- Holds the outer ring of a motor's rear bearing in its carrier, and keeps loose leads off the turning shaft ahead of it.
- Datum: the bearing's front face, z = 0, positive to the rear.
- Bearing: 28 mm outside. Only the ring outside 24 mm may be touched; the seal and inner ring lie within.
- Carrier: front face at z = −2, bore 28.01, three M3 threads on a 34 mm circle, 7 mm deep.
- Shaft: 13.9 mm across, up to 8,000 rpm.
- The potted winding ends at z = −48 and has an open bore of 28.5 mm, in which the rotor ends at z = −57. Leads 0.8 and 1.9 mm thick run from the potting to the carrier, where they pass outside a 40 mm circle.
- Load: 57 N forward from the bearing.
- Dry, about 100 °C.
- 1,000 a year.

Two jobs meet on one axis, so one turned piece does both. The load is small, and 6061-T6 cuts fast from bar.

The tube is 19 mm outside and 16 mm inside. It clears the shaft by about 1 mm. A plain tube that ended 2 mm short of the potting wouldn't keep the leads out: from its end to the edge of the potting's bore about 5 mm would stay open, and the thickest lead is 1.9 mm. So the tube runs on to z = −51, 6 mm short of the rotor, with a collar 27.5 mm across on its last 5 mm; that enters the potting's bore by 3 mm and leaves 0.5 mm all round, too little for any lead. The screws' heads, 5.5 mm across, still pass the collar with 0.5 mm to spare.

A flange, 40 mm across and 3 mm thick, stays inside the leads' circle. Three 3.4 mm holes take the screws.

Behind the flange a 27.9 mm spigot enters the carrier and presses on the bearing from 24 mm outward. It is long enough to leave 0.2 mm between flange and carrier, so that the screws clamp the ring and not just the carrier's face. The bearing may be 0.12 mm narrow, which leaves 0.08 mm for errors: the spigot's length and the depth of the carrier's bore must each be held to ±0.03 mm. A 1.2 mm recess inside the spigot keeps clear of the seal and inner ring.

The model, in build123d:

```python
"""Bearing cap. Its spigot clamps the rear bearing's outer ring, and its tube, with a collar in the potting's bore, keeps the leads off the shaft; z = 0 lies under the screws' heads."""

from math import cos, radians, sin
from build123d import *

bearing_d = 28
rear_bearing_at = 141
shoulder_at = 152
potting_end = 93
carrier_spigot_len = 13
carrier_eye_d = 24
cap_d, cap_t, cap_gap, cap_circle, cap_screws = 40, 3, 0.2, 34, 3
cap_tube_d, cap_bore, cap_tube_at = 19, 16, potting_end - 3
cap_collar_d, cap_collar_len = 27.5, 5  # leaves 0.5 all round in the potting's bore, less than the thinnest lead
small_clearance = 3.4


def polar(r, angle):
    return r * cos(radians(angle)), r * sin(radians(angle))


cap_spots = [polar(cap_circle / 2, k * 360 / cap_screws) for k in range(cap_screws)]


def section(*points):
    """The half section of a turned piece."""
    with BuildSketch(Plane.XZ) as half:
        Polygon(*[(d / 2, z) for d, z, *_ in points], align=None)
        for d, z, size in (p for p in points if len(p) == 3):
            corner = half.vertices().sort_by_distance((d / 2, z, 0))[0]
            fillet(corner, size) if size > 0 else chamfer(corner, -size)
    return half.sketch


carrier_front = -carrier_spigot_len
cap_at = shoulder_at + carrier_front - cap_gap - cap_t
cap_nose, cap_end, cap_spigot_d = rear_bearing_at - cap_at, cap_tube_at - cap_at, bearing_d - 0.1
cap_tube = [(cap_bore, cap_end), (cap_collar_d, cap_end, -0.5), (cap_collar_d, cap_end + cap_collar_len, -0.5), (cap_tube_d, cap_end + cap_collar_len, 0.4),
            (cap_tube_d, 0, 2), (cap_d, 0, -0.5), (cap_d, cap_t)]
cap_spigot = [(carrier_eye_d, cap_nose), (cap_spigot_d, cap_nose, -0.3), (cap_spigot_d, cap_t, 0.4), (cap_d, cap_t)]
cap_recess = [(carrier_eye_d, cap_nose), (carrier_eye_d, cap_nose - 1.2, 0.4), (cap_bore, cap_nose - 1.2, -0.5)]

with BuildPart() as cap:
    revolve(section(*cap_tube, *cap_spigot[-2::-1], *cap_recess[1:]), Axis.Z)
    with Locations(*cap_spots):
        Hole(small_clearance / 2)

result = cap.part
```
